Where a motor's coils turn round outside the core, three phases lie in three rings, one around the other. This part keeps the innermost phase off the middle one.

Datum: the motor axis and the end face of the core.
- The coil ends fill radii 46 to 66 mm, from 7 to 37 mm beyond the face. The boundary between the inner and middle phases is at about radius 52.5 mm.
- Up to 10.5 mm beyond the face, the wires leaving the slots cross that radius, so nothing can stand there.
- Up to 380 V acts between the phases, and both sides are enamelled wire.
- It goes in along the axis from the open end, before the coil ends are laced and varnished.
- Service is at up to 120 °C.
- Both ends of the core need one: 40,000 a year.

The boundary between the two phases is a cylinder, so the separator is a plain ring of polyester film, 105 mm in inside diameter. The enamel already insulates each wire; the film adds a barrier where wires of different phases press on each other. A thickness of 0.25 mm does that and takes hardly any room from the coils.

The width follows from the two ends. On the core side the ring starts 11 mm from the face, 0.5 mm clear of the wires that leave the slots. On the outer side it ends at 39 mm, 2 mm past the copper, so wires at the edge can't touch over the top. That makes it 28 mm wide.

The film is wound into a ring, which needs no mould. It has no holes or tabs: the coils on both sides hold it until the varnish sets.

The model, in CadQuery:

```python
"""Inner phase separator. z is the motor axis; z = 0 is the edge nearer the core, 11 mm beyond the core's end face."""

import cadquery as cq

LINER_T = 0.25
SEPARATOR_RADII = (52.5, 59)
SEPARATOR_W = 28

bore = 2 * SEPARATOR_RADII[0]
outside = 2 * (SEPARATOR_RADII[0] + LINER_T)
height = SEPARATOR_W

result = cq.Workplane("XY").circle(outside / 2).circle(bore / 2).extrude(height)
```
